Please design the conductor that joins each incoming phase cable to the main breaker of a 400 V generator set. Three phases and 800 sets a year make 2,400.

Datum is the axis of the breaker's M10 terminal screw, where it meets the terminal's forward-facing pad. The pad lies in a pocket 34 mm wide, open at the top and front, with its floor 17 mm below the axis. The breaker's top is 15 mm above the axis.

The cable arrives level from behind. Its lug lies flat, with a vertical M10 bolt 33 mm behind the pad and the palm's underside 65 mm above the axis. The palm reaches 15 mm forward of that bolt, and the nut goes underneath.

Insulating barriers stand as near as 21.5 mm on either side of the axis. The current is 476 A continuously; aim for about 2.5 A/mm² at the weakest section. The box is closed and dry.

The terminal faces forward and the lug lies flat above and behind it, so one right-angle bend joins the two. I bend it from 30 × 10 mm flat copper bar, then drill and tin it; tin keeps the bolted faces from tarnishing.

The full section carries 476 / 300 = 1.6 A/mm². At an 11 mm bolt hole 190 mm² is left, which gives 2.5 A/mm². A bar 5 mm thick would run at twice that.

The 30 mm width leaves 2 mm on each side in the breaker's pocket and 6.5 mm to each barrier. The lower end stops 15 mm below the screw, 2 mm above the pocket's floor.

The bend's inside radius is 10 mm, equal to the thickness, which copper bar takes without cracking. The upper leg is flat from 8 mm ahead of the lug's palm, so the palm never rides up on the curve. That leg's underside is 40 mm above the breaker, which leaves room to put the nut on.

CAD program (CadQuery, mm):

```python
"""Line bar.

Z is the height above the set's base, and +Y points to the rear from the bar's front face.
The brief's datum, the terminal screw's axis at its pad, lies at (0, 10, 801).
"""

import cadquery as cq

BAR_W = 30
BAR_T = 10
BAR_END = 15
BAR_REACH = 58
BREAKER_AT = (770, 688)
BREAKER = (140, 256, 105)
BAR_Z = (400, 866)
TERMINAL_Z = [BREAKER_AT[1] + s * (BREAKER[1] / 2 - BAR_END) for s in (-1, 1)]

CLEARANCE = {2.9: 3.2, 3: 3.4, 4: 4.5, 4.8: 5.3, 5: 5.5, 6: 6.6, 8: 9, 10: 11, 12: 13.5, 16: 17.5}


def angle_bar(low, top, bolts):
    """A copper bar that rises from `low` and turns toward +Y at `top`."""
    inner = BAR_T
    outer = inner + BAR_T
    bar = (
        cq.Workplane("YZ")
        .moveTo(0, low)
        .lineTo(0, top - outer)
        .tangentArcPoint((outer, outer))
        .lineTo(BAR_REACH, top)
        .lineTo(BAR_REACH, top - BAR_T)
        .lineTo(outer, top - BAR_T)
        .tangentArcPoint((-inner, -inner))
        .lineTo(BAR_T, low)
        .close()
        .extrude(BAR_W / 2, both=True)
    )
    bar = bar.cut(
        cq.Workplane("XY", origin=(0, BAR_REACH - BAR_END, top))
        .circle(CLEARANCE[10] / 2)
        .extrude(-BAR_T)
    )
    for z, size in bolts.items():
        bar = bar.cut(
            cq.Workplane("XZ", origin=(0, 0, z))
            .circle(CLEARANCE[size] / 2)
            .extrude(-BAR_T)
        )
    return bar


result = angle_bar(TERMINAL_Z[1] - BAR_END, BAR_Z[1], {TERMINAL_Z[1]: 10})
```
